- Drives the reducer that bends a welding robot's wrist.
- Belt: HTD 5M, 9 mm wide, from a flanged 24-tooth motor pulley. The speed must drop by 1.25.
- Datum: the end face of the reducer's hollow input hub. The belt's middle runs 3 mm outside it.
- The hub is 34 mm across with a 21 mm bore, stands 6 mm out of the reducer's case, and has six M3 threads on a 27.5 mm circle.
- The bore leads to greased parts; grease must stay off the belt.
- A cover leaves no room for anything beyond 12 mm from the hub's face.
- Up to 1.5 N m and 5,000 rpm, reversing.
- 40 a year.

A ratio of 1.25 from 24 teeth asks for 30, which gives a 46.6 mm outside diameter. The face is 11 mm for a 9 mm belt. It needs no flanges, since the motor pulley guides the belt.

A 34 mm recess, 2.5 mm deep, slips over the hub and centres the pulley. This brings the middle of the face to 3 mm from the hub's end. Six M3 screws clamp it through a 5 mm floor, with their heads sunk in 6.2 mm counterbores so that nothing sticks out toward the cover. About 4 mm of metal remains between the counterbores and the tooth roots.

There is no centre bore: the solid middle closes the hollow hub and keeps its grease off the belt. The joint is bare metal, so the hub's end face takes a thin film of liquid gasket before the pulley goes on; without it, oil would creep out past the screws and the rim. At 1.5 N m the belt pulls only 63 N, so 6061-T6 serves and keeps inertia low. It is milled from bar, teeth included.

CAD program (CadQuery, mm):

```python
"""J5 pulley. z = 0 is the open end of the recess; the hub's end face lies at z = 2.5, and z points toward the cover."""

import math
import cadquery as cq

CLEAR = {3: 3.4, 4: 4.5, 5: 5.5, 6: 6.6, 8: 9, 10: 11, 12: 13.5, 16: 17.5, 20: 22, 24: 25}  # ISO 273
LEAD_IN = 0.5
J5_UNIT = dict(face=19, hub=34, end=31.5, in_pcd=27.5)
PILOT = 2.5  # depth of the recesses that centre on a reducer
BELT_PITCH, BELT_W, BELT_LINE, GROOVE_R = 5, 9, 0.57, 1.7  # HTD 5M
J5_BELT = dict(driven=30, out=77)
WRIST_SIDE = 26
J5_FACE = WRIST_SIDE - PILOT


def seat(d, depth):
    """A bore with a lead-in and a flat shoulder."""
    return (
        cq.Workplane("XZ")
        .polyline([(0, 0), (d / 2 + LEAD_IN, 0), (d / 2, LEAD_IN), (d / 2, depth), (0, depth)])
        .close()
        .revolve(360, (0, 0), (0, 1))
    )


def pitch_radius(teeth):
    return teeth * BELT_PITCH / (2 * math.pi)


def pulley_outline(teeth):
    """HTD 5M, with the first groove on +X."""
    radius = pitch_radius(teeth) - BELT_LINE
    return (
        cq.Sketch()
        .circle(radius)
        .parray(radius + 0.5, 0, 360, teeth)
        .slot(2, 2 * GROOVE_R, mode="s")
        .reset()
    )


PULLEY_FACE = BELT_W + 2
J5_PULLEY_Z = J5_FACE + J5_UNIT["face"] + J5_UNIT["end"] - PILOT
J5_PULLEY_L, J5_PULLEY_GRIP = J5_BELT["out"] + PULLEY_FACE / 2 - J5_PULLEY_Z, 5

result = (
    cq.Workplane("XY")
    .placeSketch(pulley_outline(J5_BELT["driven"]))
    .extrude(J5_PULLEY_L)
    .cut(seat(J5_UNIT["hub"], PILOT))
    .faces(">Z")
    .workplane(origin=(0, 0, 0))
    .polarArray(J5_UNIT["in_pcd"] / 2, 30, 360, 6)
    .cboreHole(CLEAR[3], 6.2, J5_PULLEY_L - PILOT - J5_PULLEY_GRIP)
)
```
